- Closes the supply opening at the back of a painting robot's base. Every cable, the purge air and the earth enter through it.
- Datum: centre of the opening, x to the right and y up, seen from outside.
- Seat: a milled face of 340 × 124 mm round an opening of 296 × 80 mm, with a 1 mm gasket and M6 threads at x = ±52 and ±155, y = ±52.
- Sockets to carry: three M24×1.5 (collar 30 mm), five M20×1.5 (collar 26), three M16×1.5 (collar 22), and an M16×1.5 air fitting. Their threads are 7 to 8 mm long.
- Inside, an equipment tray hangs on two M6 screws at (106, 16) and (126, 16).
- Two M6 earth studs, one used from each side, need bare metal.
- Inside pressure 2 kPa; solvent vapour outside.
- 800 a year.

Pressure is no issue here: 2 kPa on 296 × 80 mm is 47 N. The sockets decide the plate. I tap them straight into it, which saves twelve lock nuts and their leaks. At 6 mm thick, a pitch of 1.5 gives four full turns.

The plate is laser-cut from 5052-H32 and tapped. It stays unpainted, so that the earth studs and socket shells touch metal. Its outline is the seat's, 340 × 124 mm with 12 mm corners.

The sockets stand in two rows at y = ±20, which keeps their bodies inside the 80 mm opening. The large ones are 37 mm apart, the middle ones 35 and the small ones 31, so 7 to 9 mm stays free between collars for fingers and plug nuts. The air fitting sits at (76, 20), beside the tray's screws. The studs go through 6.6 mm holes at (72, −20) and (−135, −20).

The model, in OpenSCAD:

```openscad
/* Connector plate. */

$fn = 96;

// connector opening at the rear
PORT_WIDE = 340;
PORT_HIGH = 124;
PORT_PLATE = 6;
PORT_CORNER = 12;

CLEAR_6 = 6.6;

PORT_SCREWS = [for (x = [-155, -52, 52, 155], way = [-1, 1]) [x, way * (PORT_HIGH / 2 - 10)]];

// [thread, places]
SOCKETS = [
    [24, [for (x = [-50, -87, -124]) [x, 20]]],
    [20, [for (x = [35, 0, -35, -70, -105]) [x, -20]]],
    [16, [for (x = [-16, 46, 15]) [x, 20]]]
];
AIR_INLET = [76, 20];
AIR_THREAD = 16;
EARTH_STUD = [72, -20];
BOND_STUD = [-135, -20];
TRAY_SCREWS = [[106, 16], [126, 16]];

module port_outline() {
    offset(r = PORT_CORNER)
        square([PORT_WIDE - 2 * PORT_CORNER, PORT_HIGH - 2 * PORT_CORNER], center = true);
}

module holes(places, d) {
    for (p = places)
        translate(p) circle(d = d);
}

linear_extrude(PORT_PLATE)
    difference() {
        port_outline();
        holes(concat(PORT_SCREWS, TRAY_SCREWS, [EARTH_STUD, BOND_STUD]), CLEAR_6);
        for (s = SOCKETS)
            holes(s[1], s[0]);
        holes([AIR_INLET], AIR_THREAD);
    }
```
